This part carries one sprung suction cup on a gripper and is swung by hand, then clamped. Datum: the rail face it lies on, at the swivel axis; heights are toward the work.

At the swivel, a stepped disc pinches it on the 22 mm wide rail with 1,500 N. The disc's flange is 23.6 mm across and bears at 2.3 mm height; its pivot below is 16.8 mm.

The cup's axis is 46 mm away. There it holds a bush, 10 mm outside and 10 long, from 12 to 22 mm height, for an 8 mm rod. A ring 8.8 mm across travels with the rod, from 11.7 down to 1.7 mm, and pulls the bush toward the work. A spring 11.2 mm across stands at 23 mm, where a 9.4 mm collar on the rod also has to stop.

The cup pulls 9 N, with 4.5 N sideways at 61.7 mm height. Nothing may reach below the datum. Humid rooms, 0 to 50 °C. We build 4,000 a year.

Four thousand a year with a tall boss and a stepped seat points to a moulding; PA6-GF30 is stiff enough at 6.5 mm thickness. The root is 28 mm wide and tapers to a 17 mm nose, cored 2 mm deep from behind. Pull and side force bend it with about 0.57 N m, or 11 MPa on the remaining 4.5 mm skin taken 16 mm wide.

The disc's seat is 24 mm across and 4.2 deep, over a 17 mm pivot hole.

The boss is 16.5 mm across and 24 high. From behind, its bore has an 11 mm chamber for the ring, then the bush's seat, up to a 1 mm lip. The hanging load pushes the bush against this lip, and the collar stops on its other side. In front, an 11.5 mm recess centres the spring.

Polyamide swells in humid air, so the arm is conditioned first and the seat then reamed to 9.97 mm, which leaves a wall of 3 mm.

CAD program (CadQuery, mm):

```python
"""Arm."""

import math
import cadquery as cq

DRAFT = 1
DEEP_DRAFT = 0.7
STEP = 0.5
FRONT = 3  # thickness of the front layer
EDGE_R = 0.5
ROOT_R = 0.7  # in the floors of pockets
WALL = 3
RIB = 2.5
LEAD_IN = 0.3
ARM_L = 46  # swivel axis to plunger axis
ARM_W = 28
ARM_T = 6.5
ARM_CORNER_R = 2.5
BOSS_D = 16.5
BOSS_TOP = 24
NOSE_D = 17
SEAT_D = 24
SEAT_DEPTH = 4.2
PIVOT_D = 17
ARM_POCKET_DEPTH, ARM_POCKET_R = 2, 1
ROOT_POCKET_D, ROOT_POCKET_PITCH = 3, 20
SPRING_SEAT_D, SPRING_SEAT_DEPTH = 11.5, 1  # keeps the spring's end central, clear of the rod's collar
BOSS_LIP = 1  # holds the guide sleeve against the hanging load, and is the inward stop
BOSS_MOUTH_D = 8.3
CHAMBER_D = 11  # in which the stop ring travels
SLEEVE_GRIP = 0.03  # the seat is reamed so much under the sleeve's nominal size, once the moulding is conditioned and has swollen
SLEEVE_LEAD_IN = 1.2
SLEEVE_D, SLEEVE_L = 10, 10  # wrapped bush ISO 3547
SPRING_AT = BOSS_TOP - SPRING_SEAT_DEPTH
LIP_AT = SPRING_AT - BOSS_LIP
SLEEVE_AT = LIP_AT - SLEEVE_L
DISC_AT = ARM_T - SEAT_DEPTH


def level(z):
    """A sketch plane that looks toward the work."""
    return cq.Workplane("XY", origin=(0, 0, z))


def under(z):
    """A sketch plane that looks toward the robot."""
    return cq.Workplane(cq.Plane((0, 0, z), (1, 0, 0), (0, 0, -1)))


def lean(depth, draft=DRAFT):
    """What a wall of this depth gives way by its draft."""
    return depth * math.tan(math.radians(draft))


def arm_outline(inset=0):
    """A square root, and flanks that run from it onto the round nose."""
    half, nose = ARM_W / 2 - inset, NOSE_D / 2 - inset
    run = ARM_L - ARM_W / 2
    slope = math.atan2(half, run) - math.asin(nose / math.hypot(half, run))
    x, y = ARM_L + nose * math.sin(slope), nose * math.cos(slope)
    return (
        cq.Sketch()
        .segment((x, y), (ARM_W / 2, half))
        .segment((ARM_W / 2, half), (-half, half))
        .segment((-half, half), (-half, -half))
        .segment((-half, -half), (ARM_W / 2, -half))
        .segment((ARM_W / 2, -half), (x, -y))
        .arc((x, -y), (ARM_L + nose, 0), (x, y))
        .assemble()
        .vertices("<X")
        .fillet(ARM_CORNER_R)
        .reset()
    )


def arm_pockets():
    """The room that cores the arm out from behind, each side of a rib and in the corners of the root."""
    outline = (
        arm_outline(WALL)
        .push([(ARM_L, 0)])
        .circle(NOSE_D / 2, mode="s")
        .reset()
        .rect(2 * ARM_L, RIB, mode="s")
        .rect(ARM_W, ARM_W, mode="s")
        .reset()
        .vertices()
        .fillet(ARM_POCKET_R)
        .reset()
    )
    corners = (
        level(0)
        .rarray(ROOT_POCKET_PITCH, ROOT_POCKET_PITCH, 2, 2)
        .circle(ROOT_POCKET_D / 2)
        .extrude(ARM_POCKET_DEPTH)
    )
    return (
        level(0)
        .placeSketch(outline)
        .extrude(ARM_POCKET_DEPTH, taper=DRAFT)
        .union(corners)
        .edges(">Z")
        .fillet(ROOT_R)
    )


parting = ARM_T - FRONT
arm = (
    level(parting)
    .placeSketch(arm_outline(STEP))
    .extrude(FRONT, taper=DRAFT)
    .edges(">Z")
    .fillet(EDGE_R)
    .union(under(parting).placeSketch(arm_outline()).extrude(parting, taper=DRAFT))
    .union(
        level(parting)
        .center(ARM_L, 0)
        .circle(BOSS_D / 2)
        .extrude(BOSS_TOP - parting, taper=DEEP_DRAFT)
    )
    .edges(">Z")
    .fillet(LEAD_IN)
    .cut(arm_pockets())
)

# Seat and pivot of the disc
disc_room = (
    cq.Workplane("XZ")
    .polyline([
        (0, 0), (PIVOT_D / 2, 0), (PIVOT_D / 2, DISC_AT - LEAD_IN), (PIVOT_D / 2 + LEAD_IN, DISC_AT),
        (SEAT_D / 2, DISC_AT), (SEAT_D / 2 + lean(SEAT_DEPTH, 2), ARM_T), (0, ARM_T)])
    .close()
    .revolve(360, (0, 0, 0), (0, 1, 0))
)

# Bore of the boss, from behind: the stop ring's chamber, the sleeve's reamed seat, the lip and the spring's seat
chamber = SLEEVE_AT - SLEEVE_LEAD_IN
mouth, seat, spring = CHAMBER_D / 2 + lean(chamber), (SLEEVE_D - SLEEVE_GRIP) / 2, SPRING_SEAT_D / 2
bore = (
    cq.Workplane("XZ", origin=(ARM_L, 0, 0))
    .polyline([
        (0, 0), (mouth + LEAD_IN, 0), (mouth, LEAD_IN), (CHAMBER_D / 2, chamber), (seat, SLEEVE_AT), (seat, LIP_AT),
        (BOSS_MOUTH_D / 2, LIP_AT), (BOSS_MOUTH_D / 2, SPRING_AT), (spring, SPRING_AT), (spring, BOSS_TOP - LEAD_IN),
        (spring + LEAD_IN, BOSS_TOP), (0, BOSS_TOP)])
    .close()
    .revolve(360, (0, 0, 0), (0, 1, 0))
)

result = arm.cut(disc_room).cut(bore)
```
